Design the loose pin on which the lobed discs of a robot reducer roll. Each unit holds forty, so we need 120,000 a year.

A pin lies in an open, ground groove of 3 mm radius in the steel case. The groove is 22 mm long and closed at both ends by flat, hardened ring faces. Two discs, hardened to 60 HRC, press on it side by side. The pin must turn freely in grease and must slide in from one end by hand.

We estimate the contact pressure at 1,360 MPa in normal running and 2,870 MPa in a collision. The play between discs and pins is 0.004 mm, and we want to set it by choosing pins.

At 2,870 MPa a soft pin would dent, so it is 100Cr6, hardened right through to 61 HRC. At 120,000 a year, heading from wire wastes almost no steel.

The groove sets the diameter at 6 mm. Centreless grinding finishes it, and pins are sorted in steps of 0.001 mm, fine enough to set a play of 0.004.

The length is 21.9 mm, ground on both ends. That leaves 0.1 mm in the 22 mm groove, so the end faces cannot clamp the pin and stop it turning. A 0.4 mm radius at each end helps it into the groove and keeps a sharp edge off the ring faces. The pin is plain and symmetrical, so it cannot go in the wrong way round.

The part in FreeCAD (millimetres):

```python
"""Ring pin."""

import FreeCAD as App
import Part
from FreeCAD import Vector

PIN_D = 6
PIN_L = 21.9
PIN_EDGE = 0.4

pin = Part.makeCylinder(PIN_D / 2, PIN_L, Vector(0, 0, -PIN_L / 2))
rims = [e for e in pin.Edges if isinstance(e.Curve, Part.Circle)]
pin = pin.makeFillet(PIN_EDGE, rims)

result = pin
Part.show(result)
```
